- What it does: ties the two side rails of a field robot together and holds one end of the pin on which an axle rocks.
- Datum: the pin's axis, z, fore and aft; x across the robot, y up.
- Pin: 10 mm, ground. It must be locked and still be drawn out in the field. A groove 5.4 mm wide and 8.4 mm in diameter lies at the middle of this part.
- Rails: 4 mm plates with inner faces at x = ±58, from y = 30 to 110. Each has M5 screws at y = 45 and 95 and a 5 x 12 mm dowel at y = 70.
- On top, at y = 110, a bar is held by M5 screws at x = ±28.
- The drive swings below y = -19.
- Cables up to 5 mm thick run fore and aft through the middle, with their centres at y = 75 to 82 and within x = ±28.
- Load: 1000 N up or down at the pin, 130 N along it.
- Dust and wet soil. Four a year, all alike: two of them meet the pin's groove, the other two carry the bar.

The screws enter from the rails' outer sides and from above, so this part needs threads in its edges. That sets the thickness: 10 mm leaves 2.5 mm beside each M5 thread. The pin asks for less: beside its groove 3.6 mm of bore still carries it, and 1000 N presses there with about 28 MPa.

It is milled from 6061-T6 plate. Above, it fills the 116 mm between the rails. Below, it tapers to a nose that ends 13 mm under the pin's axis and stays clear of the swinging drive. A window takes out the middle and leaves sides and top 21 mm wide, room for threads 13 mm deep. Nearly 12 mm stays above the pin's hole.

A reamed hole takes each dowel, 8 mm deep in this plate. The dowels place the plates along the rails and so set the axle's end float, which screws in clearance holes could not. An M5 hole from below meets the pin's groove; slackening its set screw frees the pin.

CAD program (CadQuery, mm):

```python
"""Cross plate."""

import cadquery as cq

WHEEL_D = 180
AXLE_Z = WHEEL_D / 2
ROCK_Z = 50
LEAD = 0.5  # lead-in chamfer of bores and shaft ends
CROSS_THREAD = 13
PRESS = 0.02  # the dowels' holes are reamed so much under size; the rocking pin's hole is not
RAIL_Y = 58
RAIL_T = 4
RAIL_Z = (170, 250)
CROSS_T = 10
CROSS_SCREW_Z = (185, 235)
CROSS_TOP_Y = 28
CROSS_DOWEL, CROSS_DOWEL_L, CROSS_DOWEL_Z = 5, 12, sum(CROSS_SCREW_Z) / 2  # they set the axle's end float
ROCK_PIN_D = 10
ROCK_BOSS = 13
PITCH = {3: 0.5, 4: 0.7, 5: 0.8, 6: 1, 8: 1.25, 12: 1.5}
SIDES = (-1, 1)


def facing(at, way):
    """A place whose z axis points that way."""
    return cq.Location(cq.Plane(origin=at, normal=way))


def turned(points):
    """A round piece about Z, from the (diameter, z) pairs of its half section."""
    return cq.Workplane("XZ").polyline([(d / 2, z) for d, z in points]).close().revolve(360, (0, 0, 0), (0, 1, 0)).val()


def bore(d, depth):
    """A flat-bottomed hole down the local -Z."""
    return turned([(0, 0), (d, 0), (d, -depth), (0, -depth)])


def tapped(m, depth):
    """A blind tapped hole down the local -Z; the core hole runs three pitches further and ends in the drill's point."""
    core, end = m - PITCH[m], depth + 3 * PITCH[m]
    return turned([(0, 0), (m, 0), (m, -depth), (core, -depth), (core, -end), (0, -end - 0.3 * core)])


def at_each(tool, places):
    """Copies of a tool at (position, direction) pairs."""
    return cq.Compound.makeCompound([tool.moved(facing(at, way)) for at, way in places])


def mirrored(half):
    """An outline that is symmetric about its y axis, from the corners of its right half."""
    return [*half, *[(-x, y) for x, y in half[::-1] if x]]


def make_cross_plate():
    """Flat in x and y about the rocking pin."""
    low, high = (z - AXLE_Z - ROCK_Z for z in RAIL_Z)
    window = (
        cq.Workplane("XY")
        .polyline(mirrored([(0, 14), (RAIL_Y - 21, low + 14), (RAIL_Y - 21, high - 21)]))
        .close()
        .extrude(CROSS_T / 2, both=True)
        .edges("|Z")
        .fillet(10)
    )
    return (
        cq.Workplane("XY")
        .polyline(mirrored([(9, -ROCK_BOSS), (RAIL_Y, low), (RAIL_Y, high)]))
        .close()
        .extrude(CROSS_T / 2, both=True)
        .edges("|Z")
        .edges("<Y")
        .fillet(12)
        .cut(window)
        .faces(">Z")
        .workplane(origin=(0, 0, 0))
        .hole(ROCK_PIN_D)
        .edges("%CIRCLE")
        .edges(cq.selectors.RadiusNthSelector(0))
        .chamfer(LEAD)
        .cut(at_each(bore(CROSS_DOWEL - PRESS, CROSS_DOWEL_L - RAIL_T + 2), cross_plate_dowels()))
        .cut(at_each(tapped(5, CROSS_THREAD), cross_plate_taps()))
        .cut(at_each(bore(5, ROCK_BOSS), [((0, -ROCK_BOSS, 0), (0, -1, 0))]))
    )


def cross_plate_dowels():
    return [((s * RAIL_Y, CROSS_DOWEL_Z - AXLE_Z - ROCK_Z, 0), (s, 0, 0)) for s in SIDES]


def cross_plate_taps():
    pin_z = AXLE_Z + ROCK_Z
    return [((s * RAIL_Y, z - pin_z, 0), (s, 0, 0)) for s in SIDES for z in CROSS_SCREW_Z] + [((s * CROSS_TOP_Y, RAIL_Z[1] - pin_z, 0), (0, 1, 0)) for s in SIDES]


result = make_cross_plate()
```
